We need the end fitting that ties a robot's coil limb to a turning disc. Heights are from the disc's face.

On the disc stands a split post, 6.2 across and 10.3 high. It has barbs 6.9 across, whose undersides slope from 7.95 up to 8.7. Two key ribs, on opposite sides, are 3 wide and 3.5 high, and run from 6.5 to 9.3 off the axis. A child pushes the fitting on and pulls it off.

The limb is a right-hand coil of 3.5 ABS rod, 16.5 outside, 9.5 inside, pitch 5.5, cut square. It goes in once, at the factory, and must stay for good. Its end must lie 90° from the keys.

The torque is 0.1 N m when a child holds the limb, and up to 0.24, the other way, when the child twists it on ahead. Use is indoors. Each robot takes eight, so 400,000 a year.

The fitting has to grip a coil for good at one end and let go of a post at the other, so I make it a double cup in ABS, injection moulded.

Below, a 6.4 bore runs 8.2 up to a shoulder, where the post's barbs catch and draw the sleeve down onto the disc. Two 3.3 slots in the skirt take the 3 mm keys. At 0.24 N m each key carries about 14 N, 8.8 from the axis.

Above, the coil lies between a 9.3 spigot and a 17 bore, which leaves room for cement. It screws in under a small lug, 120° on from its end, until the end meets a stop. The stop takes torque one way, and the cement holds it both ways. A window under the lug lets a blade of the mould form its underside, so no slide is needed.

The outside is 19.4 across and 17 long, with outer walls of 1.1 to 1.4 and a 25 mm flange round the coil's mouth.

The part in build123d (millimetres):

```python
"""Sleeve."""

import functools
import math
from build123d import *

DRAFT, ROUND_DRAFT = 0.6, 0.9
WALL = 1.2
HUB_D = 9.8
BORE, HUB_OPENING, HUB_L = 6.4, 7.6, 7.8
DISC_T = 1.4
FLOAT = 0.2                  # at each end of a hub that turns freely on such a post; the sleeve's hub takes it up
BARB_Z = DISC_T + HUB_L + 2 * FLOAT
KEYED_HUB_L = BARB_Z - DISC_T   # the barbs draw a keyed hub down onto the disc
KEY_SLOT = 3.3
SLEEVE_D, SLEEVE_L, SLEEVE_BORE = 19.4, 17, 17
SPIGOT_D, SPIGOT_BORE = 9.3, 7.3   # leaves room round the coil's end turn for cement
FLANGE_D, FLANGE_T = 25, 2
SLEEVE_SLOT_L, SLEEVE_FLOOR = 7, 8.3
COIL_R = 6.5
COIL_WIRE = 3.5
LUG_ANGLE, LUG_W, LUG_REACH, LUG_Z = 120, 3, 5.6, 13.9   # from the wire's end; the coil screws in under it


def lean(height, degrees=DRAFT):
    """What a drafted wall loses over its height."""
    return height * math.tan(math.radians(degrees))


def drafted(width, depth, start, end, at=(0, 0), taper=DRAFT, radius=0):
    """A block from z = start to z = end that narrows as it goes."""
    with BuildPart(mode=Mode.PRIVATE) as block:
        with BuildSketch(Plane((*at, start), x_dir=(1, 0, 0), z_dir=(0, 0, end - start))):
            RectangleRounded(width, depth, radius) if radius else Rectangle(width, depth)
        extrude(amount=abs(end - start), taper=taper)
    return block.part


def boss(diameter, start, end, at=(0, 0), taper=DRAFT):
    """A round post from z = start to z = end that narrows as it goes."""
    height, plane = abs(end - start), Plane((*at, start), x_dir=(1, 0, 0), z_dir=(0, 0, end - start))
    if not taper:
        return Solid.make_cylinder(diameter / 2, height, plane)
    return Solid.make_cone(diameter / 2, diameter / 2 - lean(height, taper), height, plane)


def hub_bore(back, shoulder, face, opening=HUB_OPENING):
    """The bore of a hub that snaps onto a post: a lead-in at the back, and room for the barbs above the shoulder."""
    with BuildPart(mode=Mode.PRIVATE) as bore:
        with BuildSketch(Plane.XZ):
            Polygon((0, back), (BORE / 2 + 0.4, back), (BORE / 2, back + 0.4), (BORE / 2 - lean(shoulder - back - 0.4, ROUND_DRAFT), shoulder),
                    (opening / 2 - lean(face - shoulder, ROUND_DRAFT), shoulder), (opening / 2, face), (0, face), align=None)
        revolve(axis=Axis.Z)
    return bore.part


def lug_window():
    """Lets the mould form the underside of a sleeve's lug."""
    with BuildPart(mode=Mode.PRIVATE) as window:
        add(drafted(4, LUG_W + 2 * lean(LUG_Z) + 0.1, 0, LUG_Z, (LUG_REACH - 1.4, 0)))
        add(boss(SPIGOT_D - 2 * lean(LUG_Z - SLEEVE_FLOOR) - 0.02, LUG_Z, -1), mode=Mode.SUBTRACT)
    return Rot(0, 0, LUG_ANGLE) * window.part


@functools.cache
def make_sleeve():
    """The coil screws in under a lug until its end, on +x, meets a stop; there it is cemented, and holds both ways round."""
    neck = SLEEVE_L - FLANGE_T
    spigot = SPIGOT_D / 2
    spigot_top = neck + 0.6
    skirt = SLEEVE_BORE / 2 - 0.15
    with BuildPart() as part:
        with BuildSketch(Plane.XZ) as section:
            Polygon((SLEEVE_D / 2 - lean(neck), 0), (SLEEVE_D / 2, neck), (FLANGE_D / 2, neck), (FLANGE_D / 2, SLEEVE_L),
                    (SLEEVE_BORE / 2 + lean(SLEEVE_L - SLEEVE_FLOOR), SLEEVE_L), (SLEEVE_BORE / 2, SLEEVE_FLOOR), (spigot, SLEEVE_FLOOR),
                    (spigot - lean(neck - SLEEVE_FLOOR), neck), (spigot - 0.2, spigot_top), (0, spigot_top), (0, 0), (HUB_D / 2, 0),
                    (HUB_D / 2 + lean(SLEEVE_SLOT_L, ROUND_DRAFT), SLEEVE_SLOT_L), (skirt - lean(SLEEVE_SLOT_L, ROUND_DRAFT), SLEEVE_SLOT_L), (skirt, 0), align=None)
            fillet(section.vertices().group_by(Axis.X)[-1].sort_by(Axis.Y)[-1], 0.8)
        revolve(axis=Axis.Z)
        with Locations(Rot(0, 0, LUG_ANGLE) * Pos(LUG_REACH, 0, LUG_Z)):
            Box(2, LUG_W, WALL, align=(Align.MAX, Align.CENTER, Align.MIN))
        with Locations((COIL_R, -0.35, SLEEVE_FLOOR)):  # stop
            Box(COIL_WIRE + 1, WALL, 3, align=(Align.CENTER, Align.MAX, Align.MIN))
        add([hub_bore(0, KEYED_HUB_L, spigot_top, SPIGOT_BORE), lug_window()], mode=Mode.SUBTRACT)
        with PolarLocations(SLEEVE_D / 2 - 0.5, 2, 90):
            add(drafted(4, KEY_SLOT, 0, SLEEVE_SLOT_L), mode=Mode.SUBTRACT)
    return part.part


result = make_sleeve()
```
